This part holds the root of a drone's arm down in the body, and 3,000 are needed a year. The datum is the arm's axis midway between two saddles that carry the tube from below at x = ±12 mm: the tube is 30 mm across with a 2 mm wall and has a 5 mm hole in its top at x = 0, M3 inserts lie at x = ±12, y = ±19.5 with their tops at z = -0.3 mm, and a 2 mm plate that joins all six arms lies at z = 18 mm, with 3.4 mm holes over the inserts and slots of 2.65 x 20.6 mm, long across the arm, at x = ±12. The rotor pulls up with 90 N at x = 514 mm, and the tube must neither turn nor slide.

The thrust levers the tube up at the outer saddle with 90 x 526 / 24 = 2 kN. That is a lot for two inserts in plastic, so the clamp has to pass part of the moment to the plate above.

It is therefore a full-height block, 18 mm tall, rather than a strap. Cross webs over both saddles end in 2.4 x 20 mm tongues that fit the plate's slots. Four bosses carry the screws straight through from plate to insert, and lengthwise ribs join them.

Over the tube runs a 2.5 mm shell with a 4.7 mm peg, which enters the tube's hole and stops it turning and sliding. The underside ends at z = 0, 0.3 mm above the inserts, so the screws grip the tube first. Everything draws up or down, so a two-plate mould in glass-filled nylon does.

CAD program (CadQuery, mm):

```python
"""Root clamp. Holds the tube in its saddles, and hands the arm's moment on to the top plate."""

from math import radians, tan
import cadquery as cq

TUBE_D = 30  # also the clamp's bore; the tube is sold ground to d10, 0.07 to 0.15 mm under this
TUBE_WALL = 2
DRAFT = 1
CLEAR = {2.5: 2.9, 3: 3.4, 4: 4.5}  # ISO 273 clearance holes
BODY_WALL = 3
RIB = 1.8
BOSS_D = 8
SADDLE_R = (74, 98)
ROOT_SCREW_Y = 19.5
ROOT_SCREWS = [(r, s * ROOT_SCREW_Y) for r in SADDLE_R for s in (1, -1)]
ROOT_PEG_R, ROOT_PEG_D = sum(SADDLE_R) / 2, 5
ROOT_FLANGE, ROOT_SHELL, ROOT_TOP = 4, 2.5, 18
ROOT_TONGUE = (2.4, 20)  # two on each root clamp, in slots of the top plate
TOP_T = 2


def lean(height, angle=DRAFT):
    return abs(height) * tan(radians(angle))


def posts(spots, d, root, tip, draft=DRAFT):
    """Round bosses, or holes, of diameter d at the tip; they widen toward the root by their draft."""
    post = (
        cq.Workplane("XZ")
        .polyline([(0, root), (d / 2 + lean(tip - root, draft), root), (d / 2, tip), (0, tip)])
        .close()
        .revolve(360, (0, 0, 0), (0, 1, 0))
        .val()
    )
    return cq.Workplane("XY").pushPoints(spots).eachpoint(lambda loc: post.moved(loc))


def pad(length, width, corner, root, tip, draft=DRAFT):
    """A drafted rib, lug or pocket with the given sizes at its tip."""
    sections = []
    for z, grow in ((root, lean(tip - root, draft)), (tip, 0)):
        section = cq.Sketch().rect(length + 2 * grow, width + 2 * grow)
        if corner:
            section = section.vertices().fillet(corner + grow)
        sections.append(section.moved(cq.Location((0, 0, z))))
    return cq.Workplane("XY").placeSketch(*sections).loft(ruled=True)


def rod(d, length):
    """A round bar along x, centred on the origin."""
    return cq.Workplane("YZ", origin=(-length / 2, 0, 0)).circle(d / 2).extrude(length)


span, r = SADDLE_R[1] - SADDLE_R[0], TUBE_D / 2
length, screws = span + BOSS_D, [(x - ROOT_PEG_R, y) for x, y in ROOT_SCREWS]

clamp = (
    rod(2 * (r + ROOT_SHELL), length + 2)
    .intersect(pad(length - 1, 3 * r, 0, 0, ROOT_TOP))
    .union(pad(length, 2 * ROOT_SCREW_Y + BOSS_D, BOSS_D / 2, 0, ROOT_FLANGE))
)
for side in (1, -1):
    saddle = (side * span / 2, 0, 0)
    clamp = (
        clamp.union(pad(BODY_WALL, 2 * ROOT_SCREW_Y, 0, 1, ROOT_TOP, 0.6).translate(saddle))
        .union(pad(span, RIB + 0.4, 0, 1, ROOT_TOP, 0.6).translate((0, side * ROOT_SCREW_Y, 0)))
        .union(pad(*ROOT_TONGUE, 1, ROOT_TOP, ROOT_TOP + TOP_T).translate(saddle))
    )
clamp = (
    clamp.union(posts(screws, BOSS_D - 0.8, 1, ROOT_TOP, 0.6))
    .cut(rod(TUBE_D, 2 * length))
    .union(posts([(0, 0)], ROOT_PEG_D - 0.3, r + 1, r - TUBE_WALL))  # the peg clocks the tube
    .cut(posts(screws, CLEAR[3], ROOT_TOP, 0, 0.6))
)

result = clamp
```
